The rear of a gas injector needs a brazed closure that also steadies five long tubes. Take the brazed face as datum, on the centreline and level with the injector's foot; x across, z up, mm.

The injector's face is 64 wide and 60 high, with a slotted nose 12 wide reaching down to −12.5. Two 3 mm dowels stand out 4 from it, at x ±24, z 23. Its five 9.3 bores open at (±9, 12), (±9, 25) and (0, 34).

A 6 mm tube is pushed blind down each bore from the far end, 230 away, and may arrive off centre. Its tip is a cone, 2 across at the point, which ends 9 past the brazed face; the full diameter ends 5 past it. Tubes may grow lengthwise.

The foot rests on an O-ring groove 8 to 12 out from the brazed face, and the nose's slot ends 4.5 out. Gases are ozone, TEOS vapour and nitrogen at 70 °C. Build rate: 100 a year.

Nobody can see the tubes arrive, so the cap has to catch them. Each pocket opens in a 90° countersink 9.5 mm across, wider than the 9.3 mm bore, so a tip that strays to the bore's wall still slides in. The pocket then narrows to 6.3 mm, which centres the 6 mm tube with 0.15 mm of play all round. It is 10.5 mm deep, so the tube has 1.5 mm to grow.

A thickness of 14 mm leaves more than 2 mm behind the pockets and covers the O-ring groove with 2 mm to spare. The nose is 4 mm thick, since its slot ends at 4.5 mm, and has a 2 mm chamfer to lead it in.

The cap is milled from 304L plate, with a flat face for the braze. Its dowel holes are 3.2 mm, an easy fit, so that the faces can close fully on the filler.

The part in CadQuery (millimetres):

```python
"""Rear cap. Here y is up, and z runs out from the brazed face, away from the injector."""

from math import radians, tan
import cadquery as cq

NOSE_LEAD = 2
BLOCK_W = 64
BLOCK_H = 60
NOSE_W = 12
NOSE_H = 12.5
CAP_T = 14
CAP_NOSE = 4
BORE_X = 9
OZONE_Z = 12
NITROGEN_Z = 25
PRECURSOR_Z = 34
BORES = [(-BORE_X, OZONE_Z), (-BORE_X, NITROGEN_Z), (0, PRECURSOR_Z), (BORE_X, NITROGEN_Z), (BORE_X, OZONE_Z)]
DOWELS = [(-24, 23), (24, 23)]
DOWEL_DEPTH = 6
DOWEL_SLIP = 3.2
TUBE_HOLE = 6.3
TUBE_POCKET = 10.5
TUBE_FUNNEL = 9.5


def drilled(d, depth, point=140):
    """The room of a blind hole, out from z = 0."""
    return (
        cq.Workplane("XZ")
        .polyline([(0, 0), (0, depth + d / 2 / tan(radians(point / 2))), (d / 2, depth), (d / 2, 0)])
        .close()
        .revolve(360, (0, 0, 0), (0, 1, 0))
    )


def cap_blank():
    """An end cap's brazed face lies on z = 0; beyond its short nose it sits on the base plate and its O-ring."""
    nose = (
        cq.Workplane("XY")
        .box(NOSE_W, 2 * NOSE_H, CAP_NOSE, centered=(True, True, False))
        .edges("<Y and >Z")
        .chamfer(NOSE_LEAD)
    )
    block = cq.Workplane("XY").box(BLOCK_W, BLOCK_H, CAP_T, centered=(True, False, False))
    dowels = cq.Workplane("XY").pushPoints(DOWELS).eachpoint(drilled(DOWEL_SLIP, DOWEL_DEPTH))
    return block.union(nose).cut(dowels)


funnel = (
    cq.Workplane("XZ")
    .polyline([(0, 0), (0, TUBE_FUNNEL / 2), (TUBE_FUNNEL / 2, 0)])
    .close()
    .revolve(360, (0, 0, 0), (0, 1, 0))
)
bores = cq.Workplane("XY").pushPoints(BORES)

result = (
    cap_blank()
    .cut(bores.eachpoint(drilled(TUBE_HOLE, TUBE_POCKET)))  # centres a metering tube, and lets it grow
    .cut(bores.eachpoint(funnel))
)
```
